A toy quadcopter's camera sits in a small housing that the owner tilts by hand, from level to 45° down. This is the housing's front half. Datum: the tilt axis is x; y points backward, z up.

- The rear half meets it at y = 0. Two ribs in the rear half press on the back of the camera module's block.
- Camera module: a block 9 wide and 7.6 high, from y -3.6 to 1.2, and a lens barrel 7.2 mm across that reaches y -7.3. The glass in it bulges to y -7.4. The module goes in from behind and must not turn or shift.
- The cradle's cheeks have inner faces at x ±6.8 and 4.25 mm bearing slots. A rubber ring, 4 mm inside and 1 mm thick, sits at each cheek for friction.
- A 1 mm cable leaves along the axis.
- A plate lies above the housing at z 7.3.
- The lens must be shielded from knocks.
- Annual quantity: 100,000.

The housing splits on the tilt axis, so each half carries half of both axles. They are 4 mm across with a 1.8 mm bore for the cable. Split this way, axles and bore mould without slides.

The barrel is 7 mm in radius, which leaves 0.3 mm under the plate, and 12 mm wide. That leaves 0.8 mm to each cheek and squeezes the 1 mm rings by 0.2 mm for friction.

Four stepped ribs inside hold the module. Their rear steps fit the block's height and keep it from turning. Their shoulders at y -3.6 set how far forward it goes, and the rear half's ribs press it against them.

The lens looks out through a 7.3 mm hole in a square bezel. The raised ring round it ends at y -7.6, 0.3 mm ahead of the lens barrel and 0.2 mm ahead of the glass, so a flat knock meets the ring first.

ABS, with walls of 1.15 mm, cements well to a rear half of the same plastic.

The model, in FreeCAD:

```python
"""Camera front."""

import math
import FreeCAD as App
import Part
from FreeCAD import Vector

RIB = 1.1
BARREL_R, BARREL_W, LENS_FACE, BEZEL_H, LENS_RING_D, LENS_D, CAMERA_WALL = 7, 12, 7.6, 10.4, 9, 7.2, 1.15
AXLE_D = 4
AXLE_BORE = 1.8
AXLE_L = 8.3
SENSOR_H = 7.6
SENSOR_Y = (-3.6, 1.2)
SENSOR_RIB_X = 2.3

X, Y = Vector(1, 0, 0), Vector(0, 1, 0)


def oblong(x, z, r, y):
    """The edges of a rounded rectangle, x and z to each side of the centre, at height y."""
    s = r * (1 - math.sqrt(0.5))
    corners = [
        (-x, r - z), (s - x, s - z), (r - x, -z),
        (x - r, -z), (x - s, s - z), (x, r - z),
        (x, z - r), (x - s, z - s), (x - r, z),
        (r - x, z), (s - x, z - s), (-x, z - r),
    ]
    points = [Vector(px, y, pz) for px, pz in corners]
    edges = []
    for k in range(0, 12, 3):
        edges.append(Part.Arc(points[k], points[k + 1], points[k + 2]).toShape())
        edges.append(Part.LineSegment(points[k + 2], points[(k + 3) % 12]).toShape())
    return edges


def ruled(lower, upper):
    """A straight loft through sections of like edges, whose flat faces stay planes."""
    faces = [Part.Face(Part.Wire(lower)), Part.Face(Part.Wire(upper))]
    for a, b in zip(lower, upper):
        if isinstance(a.Curve, Part.Line):
            quad = [a.Vertexes[0].Point, a.Vertexes[1].Point, b.Vertexes[1].Point, b.Vertexes[0].Point]
            faces.append(Part.Face(Part.makePolygon(quad + quad[:1])))
        else:
            faces.append(Part.makeRuledSurface(a, b))
    shell = Part.makeShell(faces)
    shell.sewShape()
    return Part.makeSolid(shell)


def slab(corners, way):
    """The outline through corners, extruded along way."""
    return Part.Face(Part.makePolygon(corners + corners[:1])).extrude(way)


def rod_x(length, d):
    """A rod along x, length to each side of the centre."""
    return Part.makeCylinder(d / 2, 2 * length, Vector(-length, 0, 0), X)


def camera_body(inset=0.0):
    """Barrel and bezel; both narrow away from the seam at y = 0."""
    half = BARREL_W / 2 - inset
    barrel = rod_x(BARREL_W, 2 * (BARREL_R - inset))
    x, z, r = half - 0.4, BEZEL_H / 2 - inset, 2.5 - inset
    bezel = ruled(oblong(x, z, r, -1), oblong(x - 0.1, z - 0.1, r - 0.1, inset - LENS_FACE + 0.3))
    corners = [(half - 0.15, -12), (half, 0), (half - 0.15, 12), (0.15 - half, 12), (-half, 0), (0.15 - half, -12)]
    sides = slab([Vector(cx, cy, -12) for cx, cy in corners], Vector(0, 0, 24))
    return barrel.fuse(bezel).common(sides).removeSplitter()


def camera_housing():
    shape = camera_body().fuse(rod_x(AXLE_L, AXLE_D)).removeSplitter()  # hollow stub axles
    shape = shape.cut(camera_body(CAMERA_WALL))
    return shape.cut(rod_x(AXLE_L, AXLE_BORE)).removeSplitter()


piece = camera_housing().common(Part.makeBox(40, 20, 40, Vector(-20, -20, -20)))
lens_ring = Part.makeCylinder(LENS_RING_D / 2, 0.5, Vector(0, -LENS_FACE, 0), Y)
piece = piece.fuse(lens_ring).removeSplitter()

# four stepped ribs key the sensor block and give it a shoulder
seat, wall = SENSOR_H / 2, BARREL_R - CAMERA_WALL / 2
step = [(0, seat + 0.3), (-0.6, seat), (SENSOR_Y[0], seat - 0.01), (SENSOR_Y[0], 2), (-wall, 2), (-wall, wall), (0, wall)]
ribs = []
for x in (SENSOR_RIB_X, -SENSOR_RIB_X):
    rib = slab([Vector(x - RIB / 2, y, z) for y, z in step], Vector(RIB, 0, 0))
    rib = rib.common(camera_body(CAMERA_WALL / 2))
    ribs += [rib, rib.mirror(Vector(0, 0, 0), Vector(0, 0, 1))]
piece = piece.fuse(ribs).removeSplitter()

# lens bore with a lead-in
bore_r, lead = (LENS_D + 0.1) / 2, 0.3
profile = [
    Vector(0, -LENS_FACE, 0),
    Vector(bore_r + lead, -LENS_FACE, 0),
    Vector(bore_r, lead - LENS_FACE, 0),
    Vector(bore_r, SENSOR_Y[0], 0),
    Vector(0, SENSOR_Y[0], 0),
]
bore = Part.Face(Part.makePolygon(profile + profile[:1])).revolve(Vector(0, 0, 0), Y, 360)

result = piece.cut(bore).removeSplitter()
Part.show(result)
```
